A printer's paper drawer has to pull itself fully shut and stay there. One spring on each side does this by acting on a lug; design that spring. Datum: the front fixing screw, on the mounting surface; forward and up are positive.

Two bosses take 2.9 mm screws, at 0 and 8 mm behind the datum. With the drawer shut, the lug's round nose, 3 mm across, is centred 49 mm forward and 10 mm up. The lug is 15.5 mm wide, from the drawer's side, 10 mm inboard of the screws, to 5.5 mm outboard of them, and its underside slopes up toward the rear. The drawer moves straight forward to open. The case floor is 8.5 mm below the mounting surface.

Each spring should draw the drawer shut with more than 5 N, its half of the drag, and let go at less than 25 N of pull. The drawer is opened several times a day for years, and paper dust is present. We use 10,000 a year.

A single leaf can do both jobs if its end is bent to a crest. I blank it from hard 301 stainless strip, which needs no plating or heat treatment, and form it on a multi-slide. It is 11 mm wide and 0.8 mm thick, with 3.2 mm inside radii, four thicknesses, so the hard strip doesn't crack.

As the drawer closes, the lug rides up a 30 degree slope at the leaf's front and presses it down. Past the crest, a 55 degree flank rises against the lug's round nose and pushes the drawer home. The steeper flank also makes opening harder than closing.

About 47 mm is free to bend, which gives 190,000 x 11 x 0.8³ / (4 x 47³) = 2.6 N/mm. The preload comes from forming the leaf higher than its seated shape. Formed to the seated shape, with only 0.1 mm of overlap at the lug, it would draw with under 1 N, not 5 N. So the shallow bend ahead of the screws is 4.5 degrees steeper, which lifts the free leaf 3.5 mm at the lug. The program draws the leaf free, with its front slope at 25.5 degrees and its flank at 59.5; the lug presses them back to about 30 and 55. That gives 2.6 x 3.5 = 9 N of lift and, at a friction of 0.2, 9 x tan(55 - 11) = 9 N of draw and 9 x tan(55 + 11) = 20 N of release. The lug's forward push bends the leaf too, which leaves roughly 6.5 N and 14 N. Draw and release both depend on friction at the lug, so they are to be tested. Two 3.2 mm holes keep the leaf from turning.

CAD program (FreeCAD, mm):

```python
"""Detent spring, drawn free, as it is formed. Forward is -y; the datum, the front screw on the mounting surface, is at y = -109, z = -32."""

import FreeCAD as App
import Part
from FreeCAD import Vector
from math import cos, radians, sin, tan


def polar(centre, r, angle):
    return centre[0] + r * cos(radians(angle)), centre[1] + r * sin(radians(angle))


def lifted(spot):
    """Where a point of the seated leaf stands when the leaf is free: turned up about the shallow bend."""
    along = polar(DETENT_BEND, spot[0] - DETENT_BEND[0], -DETENT_LIFT)
    return polar(along, spot[1] - DETENT_BEND[1], 90 - DETENT_LIFT)


SMALL_CLEAR = 3.2
DETENT_W, DETENT_T, DETENT_R, DETENT_Z, DETENT_FLANK = 11, 0.8, 3.2, -32, 55
DETENT_BEND, DETENT_LIFT = (-115, DETENT_Z + DETENT_T / 2), 4.5  # the lift, in degrees, gives the preload: 3.5 mm at the lug
LUG = (-158, -22)
LUG_R = 1.5
DETENT_TOUCH = polar(LUG, LUG_R + DETENT_T / 2 - 0.1, 270 - DETENT_FLANK)
DETENT_CREST = polar(DETENT_TOUCH, 3.5, 180 - DETENT_FLANK)
DETENT_LINE = [
    (-97, DETENT_Z + DETENT_T / 2),
    DETENT_BEND,
    lifted(polar(DETENT_TOUCH, 6, -DETENT_FLANK)),
    lifted(DETENT_CREST),
    lifted(polar(DETENT_CREST, 22, 210)),
]
DETENT_SCREWS = [(0, -101), (0, -109)]


def holes(spots, d, z0, z1):
    return [Part.makeCylinder(d / 2, z1 - z0, Vector(x, y, z0)) for x, y in spots]


def strip(line, thick, radius, width):
    """Sheet bent along a centre line of (y, z) points, with that inner radius."""
    points = [Vector(0, y, z) for y, z in line]
    r = radius + thick / 2
    edges = []
    start = points[0]
    for before, corner, after in zip(points, points[1:], points[2:]):
        back = (before - corner).normalize()
        ahead = (after - corner).normalize()
        half = back.getAngle(ahead) / 2
        first = corner + back * (r / tan(half))
        middle = corner + (back + ahead).normalize() * (r / sin(half) - r)
        last = corner + ahead * (r / tan(half))
        edges.append(Part.LineSegment(start, first).toShape())
        edges.append(Part.Arc(first, middle, last).toShape())
        start = last
    edges.append(Part.LineSegment(start, points[-1]).toShape())
    path = Part.Wire(edges)

    side = Vector(width / 2, 0, 0)
    up = Vector(1, 0, 0).cross(points[1] - points[0]).normalize() * (thick / 2)
    corners = [side + up, up - side, Vector() - side - up, side - up, side + up]
    section = Part.makePolygon([points[0] + c for c in corners])
    return path.makePipeShell([section], True, False)


detent = strip(DETENT_LINE, DETENT_T, DETENT_R, DETENT_W).cut(
    holes(DETENT_SCREWS, SMALL_CLEAR, DETENT_Z, DETENT_Z + 1)
)

result = detent.removeSplitter()
Part.show(result)
```
